A belt-driven slide in an indoor robot has an idler pulley at its far end, and the pulley needs a fixed pin to run on. The pin stands on a 2 mm steel ledge, in a slot 4.5 mm wide that lets it move 2 mm each way to tension the belt. From the ledge's top face, the belt's middle runs 12 mm up. The pulley is 9 mm long, centred on the belt, with a bronze bush of 6.02 mm bore. Below the ledge there is room for a standard M4 nut and a few millimetres of thread. Belt pull on the pulley reaches about 100 N. One is used in each robot, which makes 100 a year.

Everything lies on one axis, so the pin is turned from bar, in 303 stainless because it cuts well and needs no plating on the running surface.

A 10 mm collar, 7.5 mm tall, stands on the ledge and sets the pulley's height. Above it the 5.96 mm journal runs in the bush with 0.06 mm of play. A groove for a 4 mm E-clip starts 9.2 mm above the collar, which gives the pulley 0.2 mm of end play.

Below, an M4 thread reaches 8 mm down, through ledge and nut. A relief 1.8 mm long, under the collar, lets the collar seat flat.

The pull of 100 N bends the journal at the collar with 100 × 4.5 = 450 N mm, or 22 MPa. Holding the pin in its slot by friction asks the nut for 100 / 0.15 = 670 N, easy for M4, and that also keeps the collar from tipping. The collar has no flats and is held in pliers while the nut is tightened.

The part in CadQuery (millimetres):

```python
"""Idler pin."""

import cadquery as cq

LEDGE_Z = 96
BELT_Z = 108

GROOVE_W = 0.75
GROOVE_D = 4
IDLER_SHOULDER, IDLER_TOP = BELT_Z - 4.5 - LEDGE_Z, BELT_Z + 4.7 - LEDGE_Z
IDLER_PIN = [
    (1.6, -8),
    (2, -7.6),
    (2, -1.8),
    (1.4, -1.8),
    (1.4, 0),
    (5, 0),
    (5, IDLER_SHOULDER),
    (2.98, IDLER_SHOULDER),
    (2.98, IDLER_TOP),
    (GROOVE_D / 2, IDLER_TOP),
    (GROOVE_D / 2, IDLER_TOP + GROOVE_W),
    (2.98, IDLER_TOP + GROOVE_W),
    (2.98, IDLER_TOP + 2),
    (2.5, IDLER_TOP + 2.5),
]

pin = (
    cq.Workplane("XZ")
    .polyline([(0, IDLER_PIN[0][1]), *IDLER_PIN, (0, IDLER_PIN[-1][1])])
    .close()
    .revolve(360, (0, 0), (0, 1))
)

result = pin
```
